The lower end of a hand pipette is a tube that carries the disposable tip and in which a piston must displace 81.7 µL of air per mm. Measured up from its end, the tip needs a cone of Ø6.8 mm widening by 0.07 mm per mm over 13 mm, a Ø5 × 9 mm filter pushes in 6 mm deep, the piston's lip seal (Ø10.6 free) works from 70 to 94 mm, a Ø12.5 return spring stands at 95.4, the frame's M17×1 socket seats at 117.5 and is 5.9 deep, and an M14×0.75 ring closes the top at 126.4; an ejector sleeve leaves Ø8.6 at 13 mm, Ø11.3 at 64.5, Ø14.3 at 69.5 and Ø16 at 105. Fitting a tip pushes up with 30 N, users unscrew the part by hand for steam at 121 °C, ethanol reaches it, and 20,000 are needed a year.

81.7 µL per mm means a bore of Ø10.2, and that bore must be parallel. A moulding draft of 0.5° over its 24.7 mm would change the diameter by 0.43 mm, more than the 0.4 mm by which the seal's lip is oversize. The part is therefore injection moulded with stock in the bore, then reamed, and the ring's thread is tapped. PVDF stands both the steam and the ethanol.

Above the bore a lead-in opens to Ø11.3, so the Ø10.6 lip enters without being cut, and the ledge round it carries the spring. Below, the air passage narrows toward the tip, which lets the long core draw out.

The filter socket is Ø5.1 for 3.7 mm and then narrows by 0.07 mm per mm, so the filter wedges before it reaches the floor. Near the cone's end this leaves a 0.85 mm wall; even all 30 N on its 15.9 mm² would be only 1.9 MPa. A Ø18.6 flange seats against the frame.

The model, in FreeCAD:

```python
"""Cylinder. Heights (_Z) count from the filter's outer end, 3 mm below the cylinder's own end."""

import FreeCAD as App
import Part
from FreeCAD import Vector

BORE = 10.2
CONE_Z, CONE_D, CONE_TAPER, CONE_L = 3, 6.8, 0.07, 13
FILTER_D, FILTER_L = 5, 9
FILTER_SOCKET_D, FILTER_TAPER, FILTER_TAPER_Z, FILTER_FLOOR_Z = FILTER_D + 0.1, 0.07, 6.7, FILTER_L + 1  # the filter wedges in a taper, short of the floor
BORE_Z, BORE_TOP_Z, SPRING_Z, SOCKET_Z, THREAD_TOP_Z, CYLINDER_TOP_Z, CYLINDER_THREAD = 72.6, 97.3, 98.4, 120.5, 126.4, 129.4, 17
SEAL_LIP_D = BORE + 0.4
CYLINDER_FLANGE_D = 18.6
RETAINER_D = 15.7
RETAINER_THREAD = 14
RETAINER_TAP = 4


def section(*points):
    """Half section of a round piece, from (radius, height) points."""
    return Part.Face(Part.makePolygon([Vector(r, 0, z) for r, z in points + points[:1]]))


def cylinder_room(stock=0):  # retainer's thread, spring chamber, lead-in, bore (moulded with stock, and reamed parallel), air passage and filter socket
    socket, thread, r, top = FILTER_SOCKET_D / 2, RETAINER_THREAD / 2, BORE / 2, CYLINDER_TOP_Z
    end = [(6.68, top)] if stock else [(thread, top), (thread, top - RETAINER_TAP), (6.64, top - RETAINER_TAP)]
    taper = [(socket - (FILTER_FLOOR_Z - FILTER_TAPER_Z) * FILTER_TAPER / 2, FILTER_FLOOR_Z), (socket, FILTER_TAPER_Z)]
    profile = section((0, top), *end, (6.34, SPRING_Z), (SEAL_LIP_D / 2 + 0.35, SPRING_Z), (r - stock / 10, BORE_TOP_Z), (r - stock, BORE_Z),
                      (r - 0.29, BORE_Z - 0.1), (r - 0.3, BORE_Z - 0.9), (3.7, BORE_Z - 4.1), (2, FILTER_FLOOR_Z), *taper, (socket, CONE_Z), (0, CONE_Z))
    return profile.revolve(Vector(0, 0, 0), Vector(0, 0, 1), 360)


stock = 0

r, flange, thread = CONE_D / 2, CYLINDER_FLANGE_D / 2, CYLINDER_THREAD / 2
cone = [(0, CONE_Z), (r - 0.25, CONE_Z), (r + 0.01, CONE_Z + 0.3), (r + CONE_L * CONE_TAPER / 2, CONE_Z + CONE_L)]  # tip cone 1000
barrel = [(5.3, BORE_Z - 4.6), (6.5, BORE_Z - 0.8), (6.8, SPRING_Z - 3.5), (7.35, SPRING_Z - 1), (7.6, SOCKET_Z - 2), (flange, SOCKET_Z - 2), (flange, SOCKET_Z)]
neck = [(thread, SOCKET_Z), (thread, THREAD_TOP_Z - 0.6), (RETAINER_D / 2, THREAD_TOP_Z), (RETAINER_D / 2, CYLINDER_TOP_Z), (0, CYLINDER_TOP_Z)]
cylinder = section(*cone, *barrel, *neck).revolve(Vector(0, 0, 0), Vector(0, 0, 1), 360)
cylinder = cylinder.cut(cylinder_room(stock))

result = cylinder
Part.show(result)
```
